A lid gathers the flame of a wood camping stove under the pot and carries three folding pot rests. Heights are from the ledge it lies on.

- The ledge is flat from 113 to 118 mm across, inside a wall of 121.5 mm bore that stands 2.7 mm high. The lid must lift off freely, also at 400 °C.
- Three hinges, 120° apart, are welded on top. Their feet need a flat at 16.5 mm height, from 39 to about 45.8 mm off the axis.
- Each rest's heel lands 56.5 mm off the axis, at 0.6 mm height, and needs a flat there.
- The rest's inner edge passes 52.2 mm off the axis at 12.5 mm height, and 54.9 mm at 3 mm.
- Each heel presses down with 39 N while its hinge pulls up with 22 N. Dragging the pot adds 8.3 N sideways.
- The flame opening is at least 70 mm across.
- 30,000 a year.

Two flats at different heights, joined by a dome that stays inside the pot rests, can be drawn from one blank. I use 0.6 mm stainless steel 304, so the brim's top lies at the heel's landing height.

The brim is 120.6 mm across. At 400 °C it grows about 0.8 mm, just less than its 0.9 mm of play, so it stays free even in a cold wall. It is flat from 55.9 mm off the axis outward, which takes the heels and gives the blank holder a grip during the draw.

The dome leans inward from the brim and rounds over to the flat top at 16.5 mm. The 78 mm throat ends where the hinge feet begin, so the whole width of the flat ring is free for them.

One shallow draw forms the dome. The brim is then trimmed, the throat punched and the piece polished, which also takes the burrs off the edges.

The model, in CadQuery:

```python
"""Crown."""

import math

import cadquery as cq

SHEET = 0.4
CROWN_T = 0.6
PLAY = 0.9  # on the diameter, of the shell in the base and of the crown in the shell
BASE_D = 124
SHELL_D = BASE_D - 2 * SHEET - PLAY
THROAT_D, CROWN_H, TOP_D, TOP_R = 78, 16.5, 94, 2.5
BELLY_D, BELLY_Z, BELLY_R = 105, 9.5, 20
DOME_D, BRIM_R = 109.5, 1.5
SHELL_BORE = SHELL_D - 2 * SHEET
CROWN_PROFILE = [
    (THROAT_D / 2, CROWN_H, 0),
    (TOP_D / 2, CROWN_H, TOP_R),
    (BELLY_D / 2, BELLY_Z, BELLY_R),
    (DOME_D / 2, CROWN_T, BRIM_R),
    ((SHELL_BORE - PLAY) / 2, CROWN_T, 0),
]


def section(profile, thickness):
    """The sheet on the right side of a profile of corners (x, y, fillet)."""
    headings = [math.atan2(b[1] - a[1], b[0] - a[0]) for a, b in zip(profile, profile[1:])]
    outer, inner = [], []
    for (x, y, r), before, after in zip(profile, headings[:1] + headings, headings + headings[-1:]):
        middle = (before + after) / 2
        miter = thickness / math.cos((after - before) / 2)
        outer.append((x, y, r))
        # the fillets of both sides share their centres
        inner.append((
            x + miter * math.sin(middle),
            y - miter * math.cos(middle),
            r + math.copysign(thickness, after - before),
        ))

    points = [c[:2] for c in inner + outer[::-1]]
    sheet = cq.Sketch().polygon(points + points[:1])
    for x, y, r in outer[1:-1] + inner[1:-1]:
        sheet = sheet.reset().vertices(cq.selectors.NearestToPointSelector((x, y, 0))).fillet(r)
    return sheet.reset()


result = (
    cq.Workplane("XZ")
    .placeSketch(section(CROWN_PROFILE, CROWN_T))
    .revolve(360, (0, 0, 0), (0, 1, 0))
)
```
